Please design the connection face at the rear of a robot's base. It closes a cast box, 268 × 132 mm outside, whose rim has ten M4 threads. Measured from the middle, seen from outside, they are at (±126, ±59), (±46, ±59) and (±126, 0).

It must carry:
- a heavy-duty connector with a locking lever: cut-out 35 × 65 mm, four M4 screws on 32 × 83 mm, flange 43 × 93 mm;
- two push-in air fittings, M12x1, 15 mm across flats;
- an M6 earth stud that makes good contact with the face.

Inside, a circuit board fills the box from −116 to −68 mm across, and a battery holder from 74 to 110 mm, so keep the connections between them. People pull on the plug and hoses, and coolant splashes the face. One per robot, 300 robots a year.

Bare stainless 304 suits this face: it resists coolant, and the earth stud gets contact without masking any paint. The plate is laser-cut to 268 × 132 mm, drilled and tapped in a jig, and tumbled to take off sharp edges.

I make it 4.76 mm thick so that it holds threads itself. The connector's M4 screws get over six turns, so the connector needs no nuts inside the box. The M6 stud and the M12x1 fittings also screw into the plate, and lock nuts secure them.

The connector sits left of the middle, at (−30, 6). Its flange then ends at −51.5 mm, clear of the board. The air fittings are at (44, 6) and (44, −23); 29 mm between them leaves over 11 mm between their hexagons. The earth stud is at (12, 32), between connector and air. Ten 4.5 mm holes match the rim.

The part in CadQuery (millimetres):

```python
"""Panel."""

import cadquery as cq

PLATE = 4.76
CLEARANCE = 4.5  # M4
BOX_WIDTH = 268
BOX_HEIGHT = 132
SOCKET_AT, SOCKET_CUTOUT, SOCKET_HOLES = (-30, 6), (35, 65), (32, 83)  # bulkhead housing, size 10B
AIR_INLETS, PANEL_EARTH = [(44, 6), (44, -23)], (12, 32)


def corners(width, height, centre=(0, 0)):
    return [(centre[0] + i * width / 2, centre[1] + k * height / 2) for i, k in ((1, 1), (-1, 1), (-1, -1), (1, -1))]


PANEL_BOLTS = corners(252, 118) + corners(92, 118) + [(126, 0), (-126, 0)]
SOCKET_BOLTS = corners(*SOCKET_HOLES, SOCKET_AT)

AIR_THREAD = 12  # M12 x 1 bulkhead fittings for 6 mm tube

socket = cq.Workplane("XY").center(*SOCKET_AT).rect(*SOCKET_CUTOUT).extrude(PLATE).edges("|Z").fillet(3)

result = (
    cq.Workplane("XY")
    .rect(BOX_WIDTH, BOX_HEIGHT)
    .extrude(PLATE)
    .edges("|Z")
    .fillet(4)
    .cut(socket)
    .faces(">Z")
    .workplane(origin=(0, 0, 0))
    .pushPoints(PANEL_BOLTS)
    .hole(CLEARANCE)
    # Tapped holes
    .pushPoints(SOCKET_BOLTS)
    .hole(4)
    .pushPoints([PANEL_EARTH])
    .hole(6)
    .pushPoints(AIR_INLETS)
    .hole(AIR_THREAD)
)
```
